- Opens and closes the fume outlet in an oven's lid when a gloved finger turns it by 30°.
- Seat: a flat floor 60 across, in a recess 7 deep. Nothing may rise above the recess.
- The floor has six ports at 60°, each 26° wide between radii of 10 and 25.
- Pivot at the centre: a shoulder 6 across and 1.5 high under a 10 mm head. A spring washer under the head needs about 0.9 of that height and presses with 11 N to hold the setting.
- Warm fumes, sticky traces, regular wiping.
- Quantity: 2,000 yearly.

The pivot's shoulder leaves 1.5 - 0.9 = 0.6 for this part, so it is 0.61 mm sheet. Stainless 304 stands the fumes and the wiping.

It is a disc 59 across, 0.5 inside the floor's edge all round. Its own six ports copy those in the floor. The metal between them is 34° wide, so after a 30° turn it covers each 26° port with 4° to spare on either side. The centre hole is 6.3, an easy fit on the shoulder.

The finger needs something to push. Two opposite tabs, 5.5 wide, are bent up out of metal that the ports would waste, so they add no piece. They take a little of the opening in two ports. At 6.5 high they stay inside the recess, and their top corners are rounded.

A laser cuts the blank and a small bending tool forms the tabs. Tumbling then takes off the burrs that would scratch the seat.

The part in CadQuery (millimetres):

```python
"""Vent shutter."""

import math

import cadquery as cq

STAINLESS = 0.61
BEND_R = 1.2
STUB = 4
VENT_FLOOR = 62
PORTS, PORT_RADII, PORT_ANGLE = 6, (10, 25), 26
PIVOT_D = 6
GRIP_RADII, GRIP_H = (17.5, 23), 6.5


def vent_port():
    """One of the sector openings that dish and shutter share, centred on +x."""
    inner, outer = PORT_RADII
    half = math.radians(PORT_ANGLE / 2)
    c, s = math.cos(half), math.sin(half)
    return (
        cq.Workplane("XY")
        .moveTo(inner * c, -inner * s)
        .lineTo(outer * c, -outer * s)
        .threePointArc((outer, 0), (outer * c, outer * s))
        .lineTo(inner * c, inner * s)
        .threePointArc((inner, 0), (inner * c, -inner * s))
        .close()
        .extrude(STAINLESS)
        .edges("|Z")
        .fillet(1.5)
    )


r, turn = BEND_R + STAINLESS, 180 / PORTS

shutter = (
    cq.Workplane("XY")
    .circle(VENT_FLOOR / 2 - 1.5)
    .circle(PIVOT_D / 2 + 0.15)
    .extrude(STAINLESS)
)
port = vent_port()
for i in range(PORTS):
    shutter = shutter.cut(port.rotate((0, 0, 0), (0, 0, 1), turn + i * 360 / PORTS))

# finger tabs, bent up out of two ports
tab = (
    cq.Workplane("YZ", origin=(GRIP_RADII[0], 0, 0))
    .moveTo(-STUB, 0)
    .lineTo(0, 0)
    .tangentArcPoint((r, r), relative=False)
    .lineTo(r, GRIP_H)
    .lineTo(BEND_R, GRIP_H)
    .lineTo(BEND_R, r)
    .tangentArcPoint((0, STAINLESS), relative=False)
    .lineTo(-STUB, STAINLESS)
    .close()
    .extrude(GRIP_RADII[1] - GRIP_RADII[0])
    .edges("|Y and >Z")
    .fillet(2)
)
for angle in (0, 180):
    shutter = shutter.union(
        tab.rotate((0, 0, 0), (0, 0, 1), turn - PORT_ANGLE / 2 + angle)
    )

result = shutter
```
